A pulling oil cylinder balances the weight of a robot's arm, and this is its piston. It runs in a honed 60 mm steel bore on a 35 mm rod, whose end has an M20 thread 30 mm long and then a 6 mm relief up to the rod's shoulder. Oil stands only on the rod's side, at 140 bar in use and 210 bar when the safety disc bursts; the other side is open to air. The piston moves at up to 0.5 m/s, thousands of times a day, and must neither leak nor score the bore. Along the bore it may take up 40 mm. Both the seal and the guide should be standard sizes that a fitter can renew. We make 1,000 cylinders a year.

At 210 bar the ring area of 1,865 mm² pulls with 39 kN. The thread takes it all: over 30 mm of M20, with half the thread's cylinder counted as metal, the iron sees about 42 MPa of shear. That settles the length at 36 mm, which is thread plus relief, and lets the piston tighten against the rod's shoulder. The thread runs right through to the open side, so it goes together with locking and sealing compound: without that, oil would creep along it and the piston could work loose.

Seal and guide share that length. The U-cup seal sits in an 8 mm groove, 50 mm across at its bottom, near the pressure side. The guide band sits behind it in a 9.7 mm groove, 57 mm at the bottom, where it carries the side load. The body is 59.6 mm across, so 0.2 mm remains all round and the band touches the bore, not the metal.

If the band ever wears through, iron with its graphite is kinder to a steel bore than steel would be. So I turn the piston from ductile iron bar, with both grooves and the thread, and blacken it. Under the seal's groove, 15 mm of iron is left round the thread.

The model, in CadQuery:

```python
"""Piston."""

import cadquery as cq


def groove_room(start, width, top, bottom):  # from the diameter top to the diameter bottom
    return cq.Workplane("XY", origin=(0, 0, start)).circle(top / 2).circle(bottom / 2).extrude(width)


BORE = 60
PISTON_SEAL, PISTON_BAND = (22, 8, BORE, BORE - 10), (6, 9.7, BORE, BORE - 3)  # ISO 5597 and ISO 10766

part = (
    cq.Workplane("XY")
    .circle((BORE - 0.4) / 2)
    .extrude(36)
    .edges("%CIRCLE")
    .chamfer(1)
    .faces(">Z")
    .workplane(origin=(0, 0, 36))
    .hole(20)
)
for groove in (PISTON_BAND, PISTON_SEAL):
    part = part.cut(groove_room(*groove))

result = part
```
